- Links a pushing yoke to the two rail blocks that guide it. The yoke sweeps tubes off a ledge.
- Datum: the rail's centreline, the blocks' top face, and the yoke's back face.
- Rail blocks: centres 84 and 234 mm behind the yoke; each is 44 mm wide and has four M5 threads, 36 mm along by 32 mm across.
- Yoke: a steel bar, its back face 97 mm high, from 60 mm off the rail's centreline on the air fittings' side to 37 mm on the tubes' side. Across, it reaches from 7 mm below the blocks' top face to 40 above. Welded to this piece.
- Around it: the column's wall is 28.4 mm below the blocks' top face. Air fittings come up to 41 mm from the centreline on one side; tubes pass 56 mm from it on the other.
- Load: 750 N of thrust. The tubes push back up to 120 mm off its line along the yoke's height, so 90 N m, and 35 mm farther out from the column, so 26 N m.
- 240 a year.

What this piece must resist is tilting, since the tubes push back well away from the cylinder's line. They also push farther out from the column, and a flat strip on the blocks would flex under that across its thin side, so I fold an angle from 4.76 mm S235, laser-cut with its eight 5.5 mm holes.

The main leg is 72 mm high and lies on the blocks. It alone has a section modulus of 4,110 mm³ against the 90 N m, which makes 22 MPa. Flatwise it has 272 mm³, so without any help from the fold the 26 N m would add 96 MPa: 118 MPa in all, half the yield of S235. Its lower edge is 35 mm from the rail's centreline, 6 mm clear of the air fittings. The upper edge is at 37 mm, 19 mm short of the passing tubes.

There the second leg turns in toward the column. It is 30 mm wide overall, stops 3 mm from the wall, and passes 10 mm clear of the blocks. The bar is 299 mm long and ends square on the yoke, for a fillet weld.

The part in CadQuery (millimetres):

```python
"""Separator bar.

X points out from the column, with the blocks' top face at 66.4; Y runs across the rail toward the tubes, with the rail's centreline at 1150.
Z runs from the bar's free end to the yoke's back face, at 298.9.
"""

import cadquery as cq

T3 = 3.04
T5 = 4.76
T6 = 6.35
BEND_R = {T3: 4, T5: 6, T6: 8}
CLEAR = {4: 4.5, 5: 5.5, 6: 6.6, 8: 9, 10: 11, 12: 13.5}  # ISO 273, medium


def grid(centre, across, along):
    return [(centre[0] + i * across / 2, centre[1] + j * along / 2) for i in (-1, 1) for j in (-1, 1)]


COLUMN_HALF = 38
RUNNER_H = 30
RUNNER_BOLTS = (36, 32)
SEAT_DEPTH = 1.6
RAIL_X = COLUMN_HALF - SEAT_DEPTH
SLIDE_X = RAIL_X + RUNNER_H
SEPARATOR_RAIL = (670, 1150)
SEPARATOR_RUNNERS = (200, 350)  # how far along the blocks stand
SEPARATOR_TOP = 1187
YOKE_A = 748
YOKE_D = 38.1
SLIDE_BAR = [(SLIDE_X + T5, 1115), (SLIDE_X + T5, SEPARATOR_TOP), (COLUMN_HALF + 3, SEPARATOR_TOP)]  # (x, y)
SLIDE_BAR_END = 1085
SLIDE_BAR_L = SLIDE_BAR_END - YOKE_A - YOKE_D


def runner_points(start, runners):
    return [point for along in runners for point in grid((start[0] + along, start[1]), *RUNNER_BOLTS)]


inside = [(COLUMN_HALF + 3, SEPARATOR_TOP - T5), (SLIDE_X, SEPARATOR_TOP - T5), (SLIDE_X, 1115)]

bar = (
    cq.Workplane("XY")
    .polyline([*SLIDE_BAR, *inside])
    .close()
    .extrude(SLIDE_BAR_L)
    .edges(cq.selectors.NearestToPointSelector((*SLIDE_BAR[1], SLIDE_BAR_L / 2)))
    .fillet(BEND_R[T5] + T5)
    .edges(cq.selectors.NearestToPointSelector((*inside[1], SLIDE_BAR_L / 2)))
    .fillet(BEND_R[T5])
)

holes = (
    cq.Workplane("YZ", origin=(SLIDE_X, 0, 0))
    .pushPoints([(b, SLIDE_BAR_END - a) for a, b in runner_points(SEPARATOR_RAIL, SEPARATOR_RUNNERS)])
    .circle(CLEAR[5] / 2)
    .extrude(T5)
)

result = bar.cut(holes)
```
